This is the lower shell of a slim wing servo. It covers the motor and circuit board and carries the lowest mounting point. Datum: centre of its underside, x towards the output, y rearwards, z up, in mm.

- Outside 30 x 10, up to a joint face at z 18.7. Below it, a 2 thick lug on y 0 has a 3 mm hole along y at x 0, z -3.7; side load 16 N.
- Motor: 10 diameter, axis x -6.75, foot at z 4.4, passing up through the joint.
- Board: x -1.0 to 12.3, y -2.25 to -1.45, z 2.7 to 18.7; steady both edges. The post that carries it hangs from the joint to z 15.1, at x -0.45 to 2.05, y -1.45 to 1.65; clear it.
- Eight thin wires run from the motor's foot to the board's back.
- Lead grommet at x 8.4, y 2.3 needs a 5.2 x 2.8 slot in a 1 mm floor.
- From above: 2.005 dowels at x ±13.5, 2.5 long; M1.6 screws at x ±13.4, y ±3.4, reaching z 14.4.
- It slides on last, along z. Dry; 3,000 a year.

A 10 mm motor in a 10 mm body leaves no wall at its front and rear. The 10.1 mm bore breaks out there, so a 3.2 mm window on each face removes the feather edges and leaves about 0.2 mm at the window's sides. The shell is milled from 6061-T6, mostly from the open top.

The board's bay is 12.5 x 8.6 mm, with 0.7 mm front and rear walls. Two round grooves, 1.4 mm across, take 0.4 mm of each board edge. A web divides bay and motor, and a 3.2 mm gap through its full height lets the shell slide on past the wires.

One dowel gets a round 2.03 mm hole. The other gets a slot 0.15 mm longer than wide, so an error in pitch doesn't bind. The tapped holes are threaded for 4.8 mm, and the screws use 4.3 mm of that. The lug blends into the floor with a 1 mm radius.

The part in CadQuery (millimetres):

```python
"""Bottom case."""

import math
import cadquery as cq

CASE_L = 30
CASE_W = 10
CORNER_R = 1.5
LOW_SEAM = 18.7
EDGE = 0.15  # broken edge round the underside; the joint face's outline stays sharp
LEAD_IN, SEAT_LEAD, FINE_LEAD = 0.3, 0.2, 0.1  # lead-ins: the usual one, where the wall or the seat is short, and on gears and threads
WINDOW_W = 3.2
WINDOW_FOOT = 4
SCREW_X, SCREW_Y = 13.4, 3.4
LUG_T = 2
LUG_R = 2
LUG_HOLE = 3
LUG_HOLE_EDGE = 0.15
FOOT_W, FOOT_H, FOOT_HOLE_DROP = 10, 6.4, 3.7
FOOT_ROOT_R = 1
OUTPUT_X = 8.4
PIN_PITCH = 5.25
MESH_CENTRES = [4.2, PIN_PITCH, PIN_PITCH, PIN_PITCH, 5.7]
PIN_B_X = OUTPUT_X - MESH_CENTRES[4]
PIN_A_X = PIN_B_X - PIN_PITCH
MOTOR_X = PIN_A_X - MESH_CENTRES[0]
PLAY = 0.03
BAY_X0, BAY_X1, BAY_W, BAY_R = -0.6, 11.9, 8.6, 2.1
BAY_X, BAY_L = (BAY_X0 + BAY_X1) / 2, BAY_X1 - BAY_X0
FLOOR, SUMP_D, GAP_W, GAP_Y = 1, 8.6, 3.2, 1  # the motor's wires pass through the sump and the gap in the web
DOWEL_D, DOWEL_L, DOWEL_X = 2, 5, 13.5  # each is captive between blind holes
DOWEL_DRILL, DOWEL_DRILL_DEPTH = 1.8, 3.4
DOWEL_DEPTH = DOWEL_L / 2 + 0.1  # reamed, for a slip fit
DOWEL_SLOT = 0.15  # the bottom case's second hole is this much longer than wide, for the error in pitch
CASE_THREAD = 1.6
CASE_DRILL = 1.25
CASE_THREAD_DEPTH, CASE_DRILL_DEPTH = 4.8, 6
MOTOR_BORE = 10.1
MOTOR_MOUTH_OFFSET = 0.5  # the bore's lead-in is two crescents, which run out before the windows
MOTOR_MOUTH_D = MOTOR_BORE + 2 * (LEAD_IN - MOTOR_MOUTH_OFFSET)
BOARD_H = 16
BOARD_Y = -1.85
BOARD_Z = LOW_SEAM - BOARD_H
GROOVE_D = 1.4
GROOVE_Z = BOARD_Z - 0.1
LEAD_D = 1.2
LEAD_Y = 2.3
GROMMET_WALL = 0.8
GROMMET_L, GROMMET_W = 3 * LEAD_D + 2 * GROMMET_WALL, LEAD_D + 2 * GROMMET_WALL
CORNERS = [(sx * SCREW_X, sy * SCREW_Y) for sx, sy in ((-1, -1), (1, -1), (1, 1), (-1, 1))]
GROOVES = [(BAY_X0, BOARD_Y), (BAY_X1, BOARD_Y)]


def plane_at(x, y, z):
    return cq.Workplane("XY", origin=(x, y, z))


def point_length(d, angle=140):
    return d / 2 / math.tan(math.radians(angle / 2))


def turned(points):
    """A solid of revolution about z, from its half section."""
    return cq.Workplane("XZ").polyline(points).close().revolve(360, (0, 0, 0), (0, 1, 0))


def seat(d, depth, lead=SEAT_LEAD):
    """A flat-bottomed seat with its lead-in, down from z = 0."""
    return turned([(0, 0), (0, -depth), (d / 2, -depth), (d / 2, -lead), (d / 2 + lead, 0)])


def funnel(d):
    """A 90 degree countersink of that diameter, down from z = 0."""
    return turned([(0, 0), (0, -d / 2), (d / 2, 0)])


def stepped_hole(d, depth, drill, drill_depth, lead, point=140):
    """A reamed, broached or tapped blind hole, with the drilled hole that runs on under it."""
    return turned([
        (0, 0),
        (0, -drill_depth - point_length(drill, point)),
        (drill / 2, -drill_depth),
        (drill / 2, -depth),
        (d / 2, -depth),
        (d / 2, -lead),
        (d / 2 + lead, 0),
    ])


def motor_bore():
    """The motor's bore with both windows, which take off the feather edges where it breaks out."""
    bore = plane_at(MOTOR_X, 0, WINDOW_FOOT).circle(MOTOR_BORE / 2).extrude(LOW_SEAM)
    windows = plane_at(MOTOR_X, 0, WINDOW_FOOT).rect(WINDOW_W, CASE_W + 2).extrude(LOW_SEAM)
    return bore.union(windows)


def lug_hole():
    """Along z, through a lug that lies about z = 0, with both edges broken."""
    r, half, edge = LUG_HOLE / 2, LUG_T / 2, LUG_HOLE_EDGE
    return turned([(0, -half), (r + edge, -half), (r, edge - half), (r, half - edge), (r + edge, half), (0, half)])


case = (
    cq.Workplane("XY")
    .rect(CASE_L, CASE_W)
    .extrude(LOW_SEAM)
    .edges("|Z")
    .fillet(CORNER_R)
    .faces("<Z")
    .edges()
    .chamfer(EDGE)
)

# the foot, with its root and its corners rounded
case = (
    case.union(plane_at(0, 0, -FOOT_H).box(FOOT_W, LUG_T, FOOT_H, centered=(True, True, False)))
    .edges(cq.selectors.BoxSelector((-1, -LUG_T, -0.1), (1, LUG_T, 0.1)))
    .fillet(FOOT_ROOT_R)
    .faces("<Z")
    .edges("|Y")
    .fillet(LUG_R)
    .cut(lug_hole().rotate((0, 0, 0), (1, 0, 0), 90).translate((0, 0, -FOOT_HOLE_DROP)))
)

# the dowel's slot
slot_reach = DOWEL_D / 2 + SEAT_LEAD
case = (
    case.cut(
        plane_at(DOWEL_X, 0, LOW_SEAM)
        .slot2D(DOWEL_SLOT + DOWEL_D + PLAY, DOWEL_D + PLAY)
        .extrude(-DOWEL_DEPTH)
    )
    .faces(">Z")
    .edges(
        cq.selectors.BoxSelector(
            (DOWEL_X - slot_reach, -slot_reach, LOW_SEAM - 0.1),
            (DOWEL_X + slot_reach, slot_reach, LOW_SEAM + 0.1),
        )
    )
    .chamfer(SEAT_LEAD)
)
dowel_hole = stepped_hole(DOWEL_D + PLAY, DOWEL_DEPTH, DOWEL_DRILL, DOWEL_DRILL_DEPTH, SEAT_LEAD)
case = case.cut(dowel_hole.translate((-DOWEL_X, 0, LOW_SEAM)))

case = case.cut(motor_bore())
for side in (-1, 1):
    case = case.cut(funnel(MOTOR_MOUTH_D).translate((MOTOR_X + side * MOTOR_MOUTH_OFFSET, 0, LOW_SEAM)))

# the bay, the sump and the gap between them
bay = plane_at(BAY_X, 0, FLOOR).rect(BAY_L, BAY_W).extrude(LOW_SEAM).edges("|Z").fillet(BAY_R)
sump = plane_at(MOTOR_X, 0, FLOOR).circle(SUMP_D / 2).extrude(LOW_SEAM)
gap = plane_at((MOTOR_X + BAY_X) / 2, GAP_Y, FLOOR).rect(BAY_X - MOTOR_X, GAP_W).extrude(LOW_SEAM)
case = case.cut(bay.union(sump).union(gap))

for x, y in GROOVES:
    case = case.cut(seat(GROOVE_D, LOW_SEAM - GROOVE_Z, LEAD_IN).translate((x, y, LOW_SEAM)))

# for the grommet
case = case.cut(plane_at(OUTPUT_X, LEAD_Y, 0).slot2D(GROMMET_L, GROMMET_W).extrude(FLOOR))

screw_hole = stepped_hole(CASE_THREAD, CASE_THREAD_DEPTH, CASE_DRILL, CASE_DRILL_DEPTH, FINE_LEAD)  # tapped M1.6
for x, y in CORNERS:
    case = case.cut(screw_hole.translate((x, y, LOW_SEAM)))

result = case
```
